- Function: close the back of a robot's elbow and hold the rear end of the tool pipe, through which an air hose and a sensor cable run to the wrist.
- Datum: the elbow's rear face.
- Elbow: face 144 mm across; bore 112 H7, 14 mm deep; four M4 threads on a 126 circle. A gasket, 0.8 mm when squeezed, lies on the face.
- Tie bracket for the wrist's harness: in a notch at the top of the face, 21 mm wide and out to 66 mm from the axis. Its foot lies 4.5 mm in front of the datum, and its tongue runs forward 39 mm from the axis.
- Pipe: 54.8 mm outside (54.83 over its anodising), 50 inside, on the same axis, with a 1.2 mm chamfer round the outside of each end. Its end stands 3.8 mm behind the datum; its front end, 550 mm away, rests in a bush.
- The forearm turns on the pipe's front end by ±200°, and its bush and seal drag on the pipe. The pipe must neither turn nor slide.
- Cover and pipe come out together for service.
- Chips and coolant mist behind. Make 1,500 a year.

The pipe is held here against turning, and a thin lid would give it a short, weak grip. So the cover has a hub 64 mm across that reaches into the elbow and makes a seat 21 mm deep. The pipe's chamfer takes 1.2 mm of that and the seat's lead-in 0.5 mm, so the pipe is bonded in with retaining compound over π × 54.8 × 19.3 = 3,300 mm². The seat is 54.9 mm, which leaves 0.07 mm on the diameter for the compound.

Behind the seat the bore narrows to 50 mm. The pipe stops on that lip. The lip's 0.5 mm lead-in leaves a groove at the joint, too narrow to catch the hose or the cable. At the rear mouth, though, both bend out, and the edges of a 0.5 mm chamfer would chafe them. So the mouth is rounded to a radius of 2 mm.

A spigot 4 mm long centres the cover in the 112 bore; through the gasket, 3.2 mm of it still enters, and 2.2 mm fits between the 0.5 mm lead-ins of spigot and bore. It is so short because the tie bracket's foot lies 1.3 mm in front of it. The flange is 140 mm across and 8 thick, and the M4 heads are sunk in it. Everything is round, so it is turned from 6061-T6 tube in two chuckings, then drilled.

The part in CadQuery (millimetres):

```python
"""Elbow rear cover. z = 0 is the front end of its hub, and +z points backward, out of the elbow; the elbow's rear face lies at z = 17.2."""

import cadquery as cq

CLEAR = {3: 3.4, 4: 4.5, 5: 5.5, 6: 6.6, 8: 9, 10: 11, 12: 13.5}
LEAD_IN = 0.5
SLIP = 0.04  # clearance of a pilot, taken off the shaft


def pilot(d):
    """The made spigot for a bore."""
    return d - SLIP


PIPE = (54.8, 50)
PIPE_PLAY = 0.1
REAR_COVER_PCD = 126
REAR_HUB, PIPE_SEAT = 18, 21
MOUTH_RADIUS = 2  # hose and cable bend out over the rear mouth

hub, spigot, flange = 64 / 2, pilot(112) / 2, 140 / 2
seat, mouth = (PIPE[0] + PIPE_PLAY) / 2, PIPE[1] / 2
shoulder, rear = REAR_HUB - 4, REAR_HUB + 8

outside = [
    (hub - LEAD_IN, 0),
    (hub, LEAD_IN),
    (hub, shoulder),
    (spigot - LEAD_IN, shoulder),
    (spigot, shoulder + LEAD_IN),
    (spigot, REAR_HUB),
    (flange - LEAD_IN, REAR_HUB),
    (flange, REAR_HUB + LEAD_IN),
    (flange, rear - LEAD_IN),
    (flange - LEAD_IN, rear),
]
inside = [
    (seat + LEAD_IN, 0),
    (seat, LEAD_IN),
    (seat, PIPE_SEAT),
    (mouth + LEAD_IN, PIPE_SEAT),
    (mouth, PIPE_SEAT + LEAD_IN),
    (mouth, rear),
]

cover = (
    cq.Workplane("XZ")
    .polyline([*outside, *reversed(inside)])
    .close()
    .revolve(360, (0, 0, 0), (0, 1, 0))
    .faces(">Z")
    .edges(cq.selectors.RadiusNthSelector(0))
    .fillet(MOUTH_RADIUS)
)

# screws
result = (
    cover.faces(">Z")
    .workplane(origin=(0, 0, rear))
    .polarArray(REAR_COVER_PCD / 2, 45, 360, 4)
    .cboreHole(CLEAR[4], 8, 4.5)
)
```
